The contact joins a crimped cable to the 4 mm pin of a solar plug. An installer pushes it in from the rear, at any turn, and it has to lock by itself.

Sizes in mm, rearward from the step that stops it:
- Bore: 5.7 at the step, 6.0 at 19, then widening to 6.7 at 22.5.
- Spring band round the pin: 8.2 long, 4.5 outside, 4.1 inside. It needs 0.15 of play at each end, and mustn't come out.
- Nine spring tines in the housing, pointing forward, with tips at 22.5 and 5.4 across. They spread easily, and must then hold the contact against 80 N, with 0.3 of play. Behind them the way is 6.6.
- Conductor: class 5, 2.5 to 6 mm², fixed by crimping.
- 30 A, with 0.35 W lost in all.
- -40 to +85 °C; 2,000,000 a year.

Current asks for copper, and the volume for strip: half-hard copper ETP, 0.35 mm thick, is stamped in a progressive die, rolled and silver-plated.

- **Tube:** 26 mm long, rolled with eight flat lands, 5.5 mm over its corners, which leaves 0.2 mm of play in the bore.
- **Barbs:** six short ones, lanced from the lands, stand 6.0 mm across. They spread the tines by 0.3 mm and catch in front of them. Being short and thick, they don't need to spring; the tines do.
- **Band:** four inward stops hold it behind. The mouth is rolled in to 4.2 mm in front, which overlaps the band by 0.15 mm and still clears the pin. Its rounded edge opens the tines.
- **Neck and wings:** the neck is the least section, 3.0 mm², or 10 A/mm² at 30 A. Open wings, 5 mm long, take the strands.

Crimp resistance is to be tested at both ends of the conductor range.

CAD program (CadQuery, mm):

```python
"""Socket contact. Its mouth is rolled in over the band, and the round nose opens the tines.
The step that stops it is at x = 16, and the rear lies toward -X."""

import math
import cadquery as cq

NOSE_L = 22.5
LANDS = 8
SEAM = 0.04
TONGUE_ROOT = 0.3
SHEAR_GAP = 0.02
CONTACT_LAND_W = 1.55
CONTACT_R, CONTACT_T, SET_BACK, TUBE_L, NECK_L, NECK_H, WING_L, WING_H = 2.25, 0.35, 6.5, 26, 3, 0.3, 5, 1.3
LIP_R, LIP_OUT, LIP_ROUND, LANCE_W, LANCE_L, LANCE_RISE, STOP_L = 2.1, 2.76, 0.6, 0.8, 1.2, 0.4, 1.2
BAND_T = 0.2
BAND_RIM = 1.5
BAND_PLAY = 0.15
LOUVRE_L = 5.8
LOUVRE_FOOT = 0.6
CONTACT_X, BAND_R, BAND_L = NOSE_L - SET_BACK, CONTACT_R - BAND_T, BAND_RIM + TONGUE_ROOT + LOUVRE_L + LOUVRE_FOOT
TUBE_END, BAND_X = CONTACT_X - TUBE_L, CONTACT_X - CONTACT_T - BAND_PLAY - BAND_L
WING_X = TUBE_END - NECK_L
RING_X = -6.5
CLICK_PLAY = 0.3
LANCE = [(RING_X + CLICK_PLAY + LANCE_L, CONTACT_R), (RING_X + CLICK_PLAY, CONTACT_R + LANCE_RISE)]
STOP = [(BAND_X - BAND_PLAY - STOP_L, CONTACT_R), (BAND_X - BAND_PLAY, BAND_R)]
LOUVRE_LANDS = range(1 - LANDS // 2, LANDS // 2)
LANCE_LANDS, STOP_LANDS = [k for k in LOUVRE_LANDS if k], LOUVRE_LANDS[::2]


def bend_radius(r, lands, land):
    return r - land / 2 / math.tan(math.pi / lands)


def rolled(inner, t, lands, land, length):
    """A strip that is rolled in steps, with its lands at the radius inner."""
    outside, inside = [
        cq.Workplane("YZ", origin=(CONTACT_X, 0, 0))
        .polygon(lands, 2 * r / math.cos(math.pi / lands))
        .extrude(-length)
        .edges("|X")
        .fillet(bend_radius(r, lands, land))
        for r in (inner + t, inner)
    ]
    return outside.cut(inside).rotate((0, 0, 0), (1, 0, 0), 180 / lands)


def make_tongue(path, t, width):
    """A tongue on the lowest land."""
    points = [(x, -r) for x, r in path] + [(x, -r - t) for x, r in path[::-1]]
    return cq.Workplane("XZ").polyline(points).close().extrude(width / 2, both=True)


def make_cut(path, width):
    """The window in the lowest land from which a tongue is lanced."""
    (root, r), tip = path[0], path[-1][0]
    middle = (root + tip + math.copysign(SHEAR_GAP, tip - root)) / 2
    return (
        cq.Workplane("XY")
        .box(abs(tip - root) + SHEAR_GAP, width + 2 * SHEAR_GAP, r)
        .translate((middle, 0, -r))
    )


# the tube, open at the top behind TUBE_END
contact = rolled(CONTACT_R, CONTACT_T, LANDS, CONTACT_LAND_W, TUBE_L + NECK_L + WING_L).cut(
    cq.Workplane("XY")
    .box(NECK_L + WING_L, 4 * CONTACT_R, 2 * CONTACT_R, centered=(False, True, False))
    .translate((WING_X - WING_L, 0, NECK_H))
)

wings = (
    cq.Workplane("XY")
    .pushPoints([(WING_X - WING_L / 2, side * (CONTACT_R + CONTACT_T / 2)) for side in (-1, 1)])
    .box(WING_L, CONTACT_T, WING_H, centered=(True, True, False))
)
lip = (
    cq.Workplane("YZ", origin=(CONTACT_X, 0, 0))
    .circle(CONTACT_R + 0.6 * CONTACT_T)
    .circle(LIP_R)
    .extrude(-CONTACT_T)
)
contact = contact.union(wings).union(lip)

# six short barbs, four stops behind the band, and the seam
for path, lands in ((LANCE, LANCE_LANDS), (STOP, STOP_LANDS)):
    window = make_cut(path, LANCE_W)
    tongue = make_tongue(path, CONTACT_T, LANCE_W)
    for k in lands:
        angle = 360 / LANDS * k
        contact = contact.cut(window.rotate((0, 0, 0), (1, 0, 0), angle))
        contact = contact.union(tongue.rotate((0, 0, 0), (1, 0, 0), angle))
contact = contact.cut(
    cq.Workplane("XY").box(2 * TUBE_L, SEAM, CONTACT_R).translate((0, 0, CONTACT_R))
)

# the round nose
round_x, round_r = CONTACT_X - LIP_ROUND, LIP_OUT - LIP_ROUND
nose = (
    cq.Workplane("XZ")
    .moveTo(round_x, LIP_OUT)
    .threePointArc(
        (round_x + LIP_ROUND * math.sqrt(0.5), round_r + LIP_ROUND * math.sqrt(0.5)),
        (CONTACT_X, round_r),
    )
    .lineTo(CONTACT_X, LIP_OUT)
    .close()
    .revolve(360, (0, 0, 0), (1, 0, 0))
)

result = contact.cut(nose)
```
